A toothed belt, 5 mm pitch and 9 wide, drives a robot's wrist reducer, and this is the driven pulley. The motor's pulley has 18 teeth, with its only flange on the inner side, toward the arm; the reducer should turn at three quarters of the motor's speed. The reducer's shaft is 8 mm and stands 12.5 out from a stationary face. Its 3 mm key is 8 long, 1.2 proud, and starts 2 from the tip. Nothing may stand out past the shaft's tip, where a cover is close. Peak torque here is 1.3 N m, at up to 3,600 rpm. It runs dry under the cover. We need 400 a year.

Three quarters of 18 teeth's speed means 24 teeth, 37 mm over the tips. I turn the blank from 6061 aluminium, mill the round 5M grooves and broach the keyway. It adds little inertia, and 1.3 N m pulls the belt with only 1.3 / 0.0191 = 68 N.

The length is 12: a 1.5 mm flange, 10 of teeth for the 9 mm belt, and a 0.5 boss. It ends flush with the shaft's tip and keeps the toothed face 1 mm off the stationary one. The single flange is on the outside, because the motor's is on the inside, so the belt is held between the two and still slips on.

The key takes 1.3 / 0.004 = 325 N, 34 MPa over its 8 mm. There is no length for a hub, so an M3 set screw enters through a tooth gap and ends 3 mm below its floor.

The model, in CadQuery:

```python
"""Pulley 24. Z = 0 is the flange's outer face, flush with the shaft's tip; Z runs inward, toward the stationary face."""

import math
import cadquery as cq

SHAFT, KEY_WIDE, KEY_DEEP = 8, 3, 1.4  # DIN 6885: the shaft, the key's width and the keyway's depth in the hub
BELT_PITCH = 5
BELT_LINE = 0.57
TOOTH_GAP, TOOTH_DEEP, TOOTH_TIP_R = 3.3, 2.15, 0.5  # ISO 13050 H5M groove: a round root that flares into round tips
TEETH = 24
RIM, RIM_PROUD = 1.5, 2.5
PULLEY_BOSS = 0.5
PULLEY_WIDE = 10
SCREW = 3

tip_r = TEETH * BELT_PITCH / (2 * math.pi) - BELT_LINE
bore_r = (SHAFT + 0.02) / 2
keyway = SHAFT / 2 + KEY_DEEP
top = RIM + PULLEY_WIDE

pulley_teeth = (
    cq.Sketch()
    .circle(tip_r)
    .parray(tip_r - TOOTH_DEEP + TOOTH_GAP / 2, 0, 360, TEETH)
    .circle(TOOTH_GAP / 2, mode="s")
    .reset()
    .vertices()
    .fillet(TOOTH_TIP_R)
)

# rim, teeth and a small boss follow each other along Z
wheel = (
    cq.Workplane("XY")
    .circle(tip_r + RIM_PROUD)
    .extrude(RIM)
    .union(cq.Workplane("XY", origin=(0, 0, RIM)).placeSketch(pulley_teeth).extrude(PULLEY_WIDE))
    .union(cq.Workplane("XY", origin=(0, 0, top)).circle(bore_r + 2).extrude(PULLEY_BOSS))
    .cut(cq.Workplane("XY").circle(bore_r).extrude(top + PULLEY_BOSS))
    .faces("<Z or >Z")
    .edges(cq.selectors.RadiusNthSelector(0))
    .chamfer(0.3)
)

wheel = wheel.cut(
    cq.Workplane("XY").box(keyway, KEY_WIDE, top + PULLEY_BOSS, centered=(False, True, False))
)

# A set screw's thread, from the outside of the pulley to its keyway
set_screw = (
    cq.Workplane("YZ", origin=(tip_r, 0, RIM + PULLEY_WIDE / 2))
    .circle(SCREW / 2)
    .extrude(-(tip_r - keyway + 1))
)

result = wheel.cut(set_screw)
```
